A reed switch that reports a cylinder's end position needs a case, 2,000 a year, to slide along a flat channel 21 mm wide with a central slot 6.4 mm wide, and stay square to it. The case holds a circuit board of 22.6 x 4.6 x 0.8 mm with parts 1.8 mm high, buried in poured resin, shows a 2 mm lamp window on top, and lets out a 2.8 mm lead at one end. With the channel floor as datum, a metal clamp 8 mm long reaches up from the slot to 2.8 mm under the case and to 4.6 mm beside it, where an M2.5 screw, 6.2 mm from the slot's centre, pulls the case down.

Open underneath, the case becomes its own potting cup: turned over, with a light pipe glued into the lamp window and the lead into its collar, it takes the board and then the resin. It is moulded in PBT-GF30 with 0.9 mm walls and 1° of draft.

The main box is 25 x 7 x 9 mm. Four ribs stop the board above the clamp's arm, so the two never meet. The middle is taken by the board, so the screw goes through a lug at the side, under a 2 mm roof that carries its head.

A tongue under each end wall, 6.1 mm wide and 1.5 mm deep, runs in the slot. With the tongues nearly the full length apart, the case stays square while the off-centre screw is tightened.

The lead leaves through a collar with a 3.1 mm hole, which leaves room for glue round the sheath. This collar and hole need the mould's only slide; everything else draws straight.

The part in FreeCAD (millimetres):

```python
"""Switch case."""

import math

import FreeCAD as App
import Part
from FreeCAD import Vector

edge = 0.3
slot_mouth = 6.4
case_l, case_w, case_h, case_wall, case_r, draft = 25, 7, 9, 0.9, 0.6, 1
lug_x, lug_l, lug_reach, lug_h, lug_wall = 10.5, 11, 9.8, 7, 1.2
tongue_t, tongue_w, tongue_h = 0.8, slot_mouth - 0.3, 1.5  # one under each end wall runs in the T-slot and keeps the switch square
switch_screw_y = -6.2
switch_screw_hole = 2.9
lead_hole_d = 3.1
lead_z = 6
collar_d = 4.6
collar_l = 2
lamp_x = 13
lens_d = 2
board_t = 0.8
board_z = 3.7
room_r, rib_t, rib_reach, rib_pitch = 0.4, 0.8, 0.8, 18
notch_h, pocket_h = 3.1, 5  # room for the clamp, under a roof of 2


def rectangle(center, length, width, r):
    """A level rectangular wire about that center, its corners rounded if r is not 0."""
    x, y = length / 2 - r, width / 2 - r
    corners = [center + Vector(*p) for p in ((x, y, 0), (-x, y, 0), (-x, -y, 0), (x, -y, 0))]
    if r == 0:
        return Part.makePolygon(corners + corners[:1])
    arcs = [
        Part.ArcOfCircle(Part.Circle(c, Vector(0, 0, 1), r), i * math.pi / 2, (i + 1) * math.pi / 2)
        for i, c in enumerate(corners)
    ]
    edges = []
    for i, arc in enumerate(arcs):
        edges.append(arc.toShape())
        edges.append(Part.LineSegment(arc.EndPoint, arcs[(i + 1) % 4].StartPoint).toShape())
    return Part.Wire(edges)


def tapered_block(center, length, width, r, height, taper):
    """A block that stands on that center and narrows upward by the taper angle."""
    inset = height * math.tan(math.radians(taper))
    bottom = rectangle(center, length, width, r)
    top = rectangle(
        center + Vector(0, 0, height), length - 2 * inset, width - 2 * inset, r - inset if r else 0
    )
    return Part.makeLoft([bottom, top], True, True)


def fillet_top(shape, height, r):
    """Round the edges that lie at that height."""
    return shape.makeFillet(r, [e for e in shape.Edges if e.CenterOfMass.z > height - 0.01])


def make_case_outside():
    """The switch case before it is hollowed: x from the end away from the lead, z from the channel's floor."""
    case = tapered_block(Vector(case_l / 2, 0, 0), case_l, case_w, case_r + edge, case_h, draft)
    case = fillet_top(case, case_h, case_r)
    lug = tapered_block(
        Vector(lug_x, -lug_reach / 2, 0), lug_l, lug_reach, case_r + edge, lug_h, draft
    )
    tongues = []
    for x in (case_wall / 2, case_l - case_wall / 2):
        tongue = tapered_block(Vector(x, 0, 0), tongue_t, tongue_w, edge, tongue_h, draft)
        tongue.rotate(Vector(0, 0, 0), Vector(1, 0, 0), 180)
        tongues.append(tongue)
    return case.fuse(lug).removeSplitter().fuse(tongues).removeSplitter()


def make_case_room():
    """The hollows that open downward: board room, clamp pocket, screw hole and lamp window."""
    room_l, room_w, pocket_l = case_l - 2 * case_wall, case_w - 2 * case_wall, lug_l - 2 * lug_wall
    pocket_w = lug_reach - case_wall - case_w / 2
    room_h = case_h - case_wall
    room = tapered_block(Vector(case_l / 2, 0, 0), room_l, room_w, room_r, room_h, draft)
    room = fillet_top(room, room_h, room_r / 2)
    ribs = [  # four ribs for the board to stop on
        tapered_block(
            Vector(case_l / 2 + i * rib_pitch / 2, j * room_w / 2, board_z + board_t),
            rib_t, 2 * rib_reach, 0, case_h - board_z, -draft / 2,
        )
        for i in (-1, 1)
        for j in (-1, 1)
    ]
    room = room.cut(ribs)
    pocket = tapered_block(
        Vector(lug_x, -case_w / 2 - pocket_w / 2, 0), pocket_l, pocket_w, room_r, pocket_h, draft
    )
    # the notch joins the pocket to the board room
    inset = notch_h * math.tan(math.radians(draft))
    y = -case_w * 3 / 4
    profile = Part.makePolygon([
        Vector(lug_x - pocket_l / 2, y, 0),
        Vector(lug_x + pocket_l / 2, y, 0),
        Vector(lug_x + pocket_l / 2 - inset, y, notch_h),
        Vector(lug_x - pocket_l / 2 + inset, y, notch_h),
        Vector(lug_x - pocket_l / 2, y, 0),
    ])
    notch = Part.Face(profile).extrude(Vector(0, case_w / 2, 0))
    screw_hole = Part.makeCylinder(switch_screw_hole / 2, lug_h, Vector(lug_x, switch_screw_y, 0))
    lamp_window = Part.makeCylinder(lens_d / 2, case_h, Vector(lamp_x, 0, 0))
    return room.fuse([pocket, notch, screw_hole, lamp_window]).removeSplitter()


case = make_case_outside()
# the lead is sealed into this collar
collar_end = Vector(case_l + collar_l, 0, lead_z)
inward = Vector(-1, 0, 0)
case = case.fuse(Part.makeCylinder(collar_d / 2, collar_l + case_wall, collar_end, inward))
case = case.cut(Part.makeCylinder(lead_hole_d / 2, collar_l + 2 * case_wall, collar_end, inward))
case = case.cut(make_case_room())

result = case.removeSplitter()
Part.show(result)
```
